- Keep grit and road spray out of a belt tensioner's spring housing, at the seam between its fixed cup and its swinging arm. Immersion is not required.
- Cup rim: flat, radius 38.7 to 42.2 mm from the pivot axis. This face is the datum. It has a groove on 40.45 mm radius, 1.5 mm wide at the mouth and 2 mm deep.
- Arm: a flat aluminium ring, radius 38.7 to 42.1 mm, 2.5 mm above the rim. It swings up to 40° and rocks a few degrees all the time the engine runs.
- Drag on the arm should be slight.
- -30 to 110 °C, with some grease inside.
- One per tensioner, 100,000 a year.

Oil-resistant rubber suits the grease and the heat, so this is an NBR ring, compression moulded in one piece.

- The foot is 1.8 mm wide for a 1.5 mm groove, so it holds by its own squeeze. It is 1.5 mm deep and stays 0.5 mm off the groove's floor.
- A flange 0.9 mm thick lies on the cup's rim and sets the height.
- From the flange a thin lip leans outward to 3.2 mm above the rim. The arm is at 2.5 mm, so it bends the lip by 0.7 mm. A bent lip rubs more lightly than a solid ring squeezed by the same amount, and it follows small movements of the arm.
- The lip points away from the housing, toward the grit.
- The tool parts on top of the flange, which keeps flash off the lip.

The part in FreeCAD (millimetres):

```python
"""Housing seal. Its foot is squeezed into the groove in the cup's rim. The lip is drawn free; the arm bends it back and rubs on it lightly."""

import FreeCAD as App
import Part
from FreeCAD import Vector

CUP_TOP = 39.5
CUP_BORE_R = 38.7
GLAND_R, GLAND_W, GLAND_H = 40.45, 1.5, 2  # the seal's groove
RIM_Z = 42
SEAL_R = 41.9
SEAL_T, SEAL_GRIP, SEAL_SQUEEZE = 0.9, 0.15, 0.7

inner, outer, top = GLAND_R - GLAND_W / 2 - SEAL_GRIP, GLAND_R + GLAND_W / 2 + SEAL_GRIP, RIM_Z - CUP_TOP + SEAL_SQUEEZE
heel, foot = CUP_BORE_R + 0.4, 0.5 - GLAND_H
profile = [(inner + 0.2, foot), (outer - 0.2, foot), (outer, 0), (SEAL_R, 0), (SEAL_R, SEAL_T), (heel + 1, SEAL_T),
           (outer + 0.1, top - 0.5), (outer - 0.6, top), (heel, SEAL_T), (heel, 0), (inner, 0)]
points = [Vector(r, 0, z) for r, z in profile]
seal = Part.Face(Part.makePolygon(points + points[:1])).revolve(Vector(0, 0, 0), Vector(0, 0, 1), 360)

result = seal
Part.show(result)
```
